- Seals a cast cap to the flat side of a robot's elbow, over a belt drive and a circuit board. Target IP56.
- Datum: elbow axis; x along the forearm, z up, in the sealing plane.
- Cap rim: x 92 to 262, z 126 to 274, with corner radii of 34 mm and one of 40 mm at the lower front. Its wall is 4.5 mm thick.
- Four M5 screws at (252, 217), (252, 183), (102, 240) and (165, 137), each in a 14 mm boss inside the wall.
- Gap when tightened: 0.8 mm.
- Contact with grease and spray; opened for belt service.
- 300 a year.

The screws stand inside the cap's wall, so a plain ring would leave them unsealed and water that passes their heads could enter through the gap. The gasket therefore follows the 4.5 mm rim and widens into an eye round each screw.

The eyes don't seal the threads themselves. The tapped holes at (102, 240) and (165, 137) are 12 mm deep in a 7 mm wall and open into the housing, so their two screws must go in with removable thread sealant, renewed each time the cap is opened.

Each eye has a 6 mm radius about a 5.5 mm hole. That leaves 3.25 mm of rubber on the inner side and stays within the boss's 7 mm radius, so the whole eye is pressed.

NBR resists the grease. A 1 mm sheet squeezed to 0.8 mm is compressed by a fifth. Laser cutting follows the many small curves without a cutting die, which 300 a year would hardly repay.

The model, in CadQuery:

```python
"""Cap gasket, drawn flat: x is the brief's x, y is the brief's z, and the thickness rises along z, from the housing toward the cap."""

import math
import cadquery as cq


def grown(circles, by):
    return [(u, v, r + by) for u, v, r in circles]


CLEAR = {3: 3.4, 4: 4.5, 5: 5.5, 6: 6.6, 8: 9, 10: 11, 12: 13.5}

GASKET_T = 1
CAP = [(228, 240, 34), (126, 240, 34), (126, 160, 34), (222, 168, 40)]
CAP_WALL = 4.5
CAP_TAPS = [(252, 217), (252, 183), (102, 240), (165, 137)]
CAP_INSIDE, CAP_EYES = grown(CAP, -CAP_WALL), [(u, v, -6) for u, v in CAP_TAPS]
CAP_WINDOW = [*CAP_INSIDE[:2], (102.5, 253, 3), CAP_EYES[2], (99.5, 227, 3), CAP_INSIDE[2], (152, 134, 3), CAP_EYES[3],
              (178, 134.5, 3), CAP_INSIDE[3], (254.5, 171, 3), CAP_EYES[1], CAP_EYES[0],
              (254.5, 230, 3)]  # the gasket's inner edge, with an eye at each screw


def tangents(circles):
    """A band laid anticlockwise round circles (u, v, r), with r < 0 for a hollow: for each, where it runs on, its middle, and where it runs off."""
    normals = []
    for (u, v, r), (u2, v2, r2) in zip(circles, circles[1:] + circles[:1]):
        normals.append(math.atan2(v2 - v, u2 - u) - math.acos((r - r2) / math.hypot(u2 - u, v2 - v)))
    arcs = []
    for (u, v, r), on, off in zip(circles, normals[-1:] + normals[:-1], normals):
        sweep = (off - on) % math.tau if r >= 0 else -((on - off) % math.tau)
        arcs.append([(u + r * math.cos(a), v + r * math.sin(a)) for a in (on, on + sweep / 2, off)])
    return arcs


def band(circles):
    """The closed outline of lines and arcs round those circles."""
    first, *others = tangents(circles)
    outline = cq.Workplane("XY").moveTo(*first[0]).threePointArc(first[1], first[2])
    for on, middle, off in others:
        outline = outline.lineTo(*on).threePointArc(middle, off)
    return outline.close()


holes = cq.Workplane("XY").pushPoints(CAP_TAPS).circle(CLEAR[5] / 2).extrude(GASKET_T)

result = (
    band(CAP).extrude(GASKET_T)
    .cut(band(CAP_WINDOW).extrude(GASKET_T))
    .cut(holes)
)
```
